This plate closes a tracked robot's hull on the left, seen from in front, and carries three wheel hubs. Datum: ground under the hull's middle, y rearward, z up, in mm. Outer face at x −170.

- Belly sheet, inner surface: floor z 71.9 to y ±279.2, then 45° up to the ends at y ±316.1. M3 screws at y ±50, ±150, ±250, and at z 122, 170 in both ends.
- Top plate: underside z 185.65, M3 at y −300, −210, −130, −50, 30, 95, 160, 295.
- Drive gearbox (270, 143.2) and middle hub (0, 115): pilot 50, four M5 on a 70 circle at 45°.
- Front hub (−270, 143.2): pilot 50, M5 at ±13.7, ±32.2. Slides 6 forward, 30 back.
- M6 guide posts (±115, 172). M4 tray screws at z 89, y −200, −70, 120. M4 tensioner screws (−166.65, 133.2 and 153.2).
- Load: 500 N on one wheel, 80 outside the plate.
- Light. Outdoors. 60 a year.

A wheel load of 500 N at 80 mm puts 40 N m into the plate, and the edges must take M3 threads. Both ask for thickness. 6.35 mm of 6061-T6 leaves 1.7 mm beside each edge thread and gives the hub pilots a proper seat.

The outline is laser-cut. The two fixed 50 mm seats are then bored, because a cut edge would not centre a gearbox. The front hub gets a slot 50.3 wide, with one 5.5 mm slot above it and one below, each long enough for two screws over the whole 36 mm travel. The middle hub's M5 threads are in the plate itself.

Full thickness is needed only round hubs, screws and edges. Elsewhere, pockets milled from inside leave a 2 mm skin, so the outer face stays smooth and closed. Anodising follows, with the fits masked.

The model, in CadQuery:

```python
"""Left hull side."""

import math
import cadquery as cq

T14 = 1.9
T1_4 = 6.35
T1_2 = 12.7
PITCH = {2.5: 0.45, 3: 0.5, 4: 0.7, 5: 0.8, 6: 1.0, 8: 1.25}
CLEAR = {2.5: 2.9, 3: 3.4, 4: 4.5, 5: 5.5, 6: 6.6, 8: 9.0}
LEAD_IN = 0.4


def polar(radius, degrees):
    return radius * math.cos(math.radians(degrees)), radius * math.sin(math.radians(degrees))


def ring(circle, count, first=0):
    return [polar(circle / 2, first + 360 * k / count) for k in range(count)]


def mirrored(points):
    """A right half of an outline, closed by its mirror image."""
    return [*points, *[(-x, y) for x, y in reversed(points)]]


WHEELBASE = 540
TOOTH_PITCH = 20
SPROCKET_TEETH = 36
TOOTH_H = 5
PITCH_R = SPROCKET_TEETH * TOOTH_PITCH / (2 * math.pi)
TIP_R = round(PITCH_R - 1.4, 1)
ROOT_R, BACK_R = TIP_R - TOOTH_H, TIP_R + 3
LUG_H = 27
AXLE_Z = BACK_R + LUG_H
ROAD_R = 80  # middle wheel
ROAD_Z = AXLE_Z - ROOT_R + ROAD_R
TAKE_UP = (-6, 30)  # the idler slides forward to tension the track, and so far back that the belt's rib (1722 round) lifts over idler and sprocket (1716)
GUIDE_POSTS = [(-115, 172), (115, 172)]
HULL_Y, HULL_TOP, HULL_FLOOR, CHIN = 318, 192, 70, 38
BELLY_T, BELLY_R, SIDE_T, TOP_T = T14, 3, T1_4, T1_4
SIDE_TOP = HULL_TOP - TOP_T
INNER_Y = HULL_Y - BELLY_T
FLOOR_SCREWS, TOP_SCREWS = range(-250, 251, 100), (-300, -210, -130, -50, 30, 95, 160, 295)
WALL_SCREWS = (122, 170)
SKIN = 2  # under the pockets that lighten the plate from inside
POCKET_R = 7
SIDE_POCKETS = [
    [(-203, 99), (-188, 99), (-188, 85), (-82, 85), (-82, 99), (-40, 99), (-40, 174), (-100, 174), (-100, 160), (-130, 160), (-130, 174), (-155, 174), (-155, 122), (-178, 122), (-178, 174), (-203, 174)],
    [(-30, 150), (30, 150), (30, 174), (-30, 174)],
    [(40, 85), (106, 85), (106, 99), (134, 99), (134, 85), (232, 85), (232, 174), (130, 174), (130, 160), (100, 160), (100, 174), (40, 174)]]
AXLE_PILOT, AXLE_BOLTS = 50, ring(70, 4, 45)  # the face of a 60 frame gearbox
AXLES = {"idler": (-WHEELBASE / 2, AXLE_Z), "road wheel": (0, ROAD_Z), "sprocket": (WHEELBASE / 2, AXLE_Z)}
IDLER_BOLT = polar(35, 67)  # on the same circle, above and below the slot in which the idler's pilot slides
SLIDE_REAR = 65
JACK_GAP = TAKE_UP[1] + 2
JACK_SCREWS = (-10, 10)
JACK_Y = -WHEELBASE / 2 + SLIDE_REAR + JACK_GAP
TRAY_SCREWS = [(y, 89) for y in (-200, -70, 120)]


def pocket(points, radius, z0, z1):
    """A prism over a square-cornered outline, every corner rounded; arcs may meet without a straight between them."""
    points = [cq.Vector(*p) for p in points]
    path, end = cq.Workplane("XY", origin=(0, 0, z0)), None
    for before, p, after in zip(points[-1:] + points[:-1], points, points[1:] + points[:1]):
        a, b = (before - p).normalized() * radius, (after - p).normalized() * radius
        start, middle = p + a, p + (a + b) * (1 - math.sqrt(0.5))
        if end is None:
            path = path.moveTo(start.x, start.y)
        elif (start - end).Length > 1e-6:
            path = path.lineTo(start.x, start.y)
        end = p + b
        path = path.threePointArc((middle.x, middle.y), (end.x, end.y))
    return path.close().extrude(z1 - z0)


def tapped(m, depth, plane, points):
    """Cutters for blind threads, with the tap drill two pitches deeper."""
    core = round(m - PITCH[m], 2 if m < 3 else 1)
    thread = cq.Workplane(plane).pushPoints(points).circle(m / 2).extrude(-depth)
    drill = cq.Workplane(plane).pushPoints(points).circle(core / 2).extrude(-depth - 2 * PITCH[m])
    return thread.union(drill)


# x runs rearward and y up from the brief's datum; z runs along the brief's x, from the middle of the plate's thickness.
half = SIDE_T / 2
bolts = {name: [(y + a, z + b) for a, b in AXLE_BOLTS] for name, (y, z) in AXLES.items()}

# the belly's line along the hull, inside its skin
floor, shift = HULL_FLOOR + BELLY_T, BELLY_T * math.tan(math.pi / 8)
section = mirrored([(HULL_Y - CHIN - shift, floor), (INNER_Y, HULL_FLOOR + CHIN + shift), (INNER_Y, SIDE_TOP)])
part = (
    cq.Workplane("XY", origin=(0, 0, -half))
    .polyline(section).close()
    .extrude(SIDE_T)
    .edges("|Z and (not >Y)").fillet(BELLY_R)
)

for points in SIDE_POCKETS:
    part = part.cut(pocket(points, POCKET_R, SKIN - half, half))

# bores that fit, with their lead-in
part = (
    part.faces(">Z").workplane(origin=(0, 0, 0))
    .pushPoints([AXLES["sprocket"], AXLES["road wheel"]]).hole(AXLE_PILOT)
    .faces(">Z").edges(cq.selectors.RadiusNthSelector(-1)).chamfer(LEAD_IN)
)

part = (
    part.faces(">Z").workplane(origin=(0, 0, 0))
    .pushPoints(bolts["sprocket"]).hole(CLEAR[5])
    .pushPoints(bolts["road wheel"]).hole(5)
    .pushPoints(TRAY_SCREWS + [(JACK_Y + T1_2 / 2, AXLE_Z + z) for z in JACK_SCREWS]).hole(CLEAR[4])
    .pushPoints(GUIDE_POSTS).hole(CLEAR[6])
)

(x, y), (along, up) = AXLES["idler"], IDLER_BOLT
travel = TAKE_UP[1] - TAKE_UP[0]
for reach, rise, width in ((0, 0, AXLE_PILOT + 0.3), (along, up, CLEAR[5]), (along, -up, CLEAR[5])):
    part = part.cut(
        cq.Workplane("XY", origin=(0, 0, -half))
        .center(x + sum(TAKE_UP) / 2, y + rise)
        .slot2D(travel + 2 * reach + width, width)
        .extrude(SIDE_T)
    )

underside = cq.Plane(origin=(0, floor, 0), xDir=(1, 0, 0), normal=(0, -1, 0))
top = cq.Plane(origin=(0, SIDE_TOP, 0), xDir=(1, 0, 0), normal=(0, 1, 0))
part = part.cut(tapped(3, 9, underside, [(y, 0) for y in FLOOR_SCREWS]))
part = part.cut(tapped(3, 7, top, [(y, 0) for y in TOP_SCREWS]))
for way in (-1, 1):
    end = cq.Plane(origin=(way * INNER_Y, 0, 0), xDir=(0, 1, 0), normal=(way, 0, 0))
    part = part.cut(tapped(3, 7.5, end, [(z, 0) for z in WALL_SCREWS]))

result = part
```
